Two of these plates, 100,000 a year, work side by side as the clutch of a sealant gun: each must slide freely on a ground 8 mm rod when square, bite when its lower end is pushed forward, and let go when a spring squares it again. Measured from the rod axis, the push comes 16 to 17.2 mm below, from a 5.9 mm cross pin or through a spacer 14 mm wide, and reaches 1.9 kN per plate; the return spring, 11.8 mm across, bears round the rod. The frame leaves 15.5 mm above the axis, the trigger's cheeks leave 16 mm of width from 4.5 mm below it downward, and the rod, of about 40 HRC, may be oily, with a friction of only 0.10.

Locking at a friction of 0.10 sets the hole. The biting edges must be less than 2 × 16 × 0.10 = 3.2 mm apart along the rod. An 8.12 mm hole with a 2.5 mm land bites at 2.6° with its edges 2.86 mm apart, so it locks from 0.09.

A plate only 2.5 mm thick would be too weak. I make it 3.5 mm and countersink the hole from behind down to the land. Beside the hole the section modulus is 22.6 mm³, so 1,875 N at 17.2 mm gives 1,430 MPa. That calls for 42CrMo4 hardened to about 54 HRC, which also keeps the edges harder than the rod.

The plate is stamped. It is 20 mm wide round the hole, and its tail narrows to 15 mm to pass between the trigger's cheeks. The tail ends 19 mm below the axis, 1.8 mm beyond the lowest push. The front edge of the hole stays sharp.

The part in FreeCAD (millimetres):

```python
"""Drive plate."""

import FreeCAD as App
import Part
from FreeCAD import Vector

PLATE_T = 3.5
PLATE_W = 20
PLATE_TOP = 15
PLATE_HOLE, PLATE_NECK, PLATE_TAIL, PLATE_TAIL_W = 8.12, -2.5, -19, 15
BITE_L = 2.5  # the hole is countersunk from behind, down to this land: the plate locks from a friction of 0.09
PLATE_SINK_D = PLATE_HOLE + 2 * (PLATE_T - BITE_L)


def both_sides(corners):
    return corners + [(-x, y) for x, y in reversed(corners)]


DRIVE_PLATE = both_sides([(PLATE_TAIL_W / 2, PLATE_TAIL), (PLATE_TAIL_W / 2, PLATE_NECK - 2.5), (PLATE_W / 2, PLATE_NECK), (PLATE_W / 2, PLATE_TOP)])

points = [Vector(x, y, 0) for x, y in DRIVE_PLATE]
plate = Part.Face(Part.makePolygon(points + points[:1])).extrude(Vector(0, 0, PLATE_T))

upright = [e for e in plate.Edges if e.BoundBox.ZLength > PLATE_T / 2]
plate = plate.makeFillet(2, [e for e in upright if e.CenterOfMass.y > PLATE_TAIL + 0.01])

upright = [e for e in plate.Edges if e.BoundBox.ZLength > PLATE_T / 2]
plate = plate.makeFillet(1.5, [e for e in upright if e.CenterOfMass.y < PLATE_TAIL + 0.01])

hole = Part.makeCylinder(PLATE_HOLE / 2, PLATE_T)
sink = Part.makeCone(PLATE_HOLE / 2, PLATE_SINK_D / 2, PLATE_T - BITE_L, Vector(0, 0, BITE_L))
plate = plate.cut(hole).cut(sink)

result = plate
Part.show(result)
```
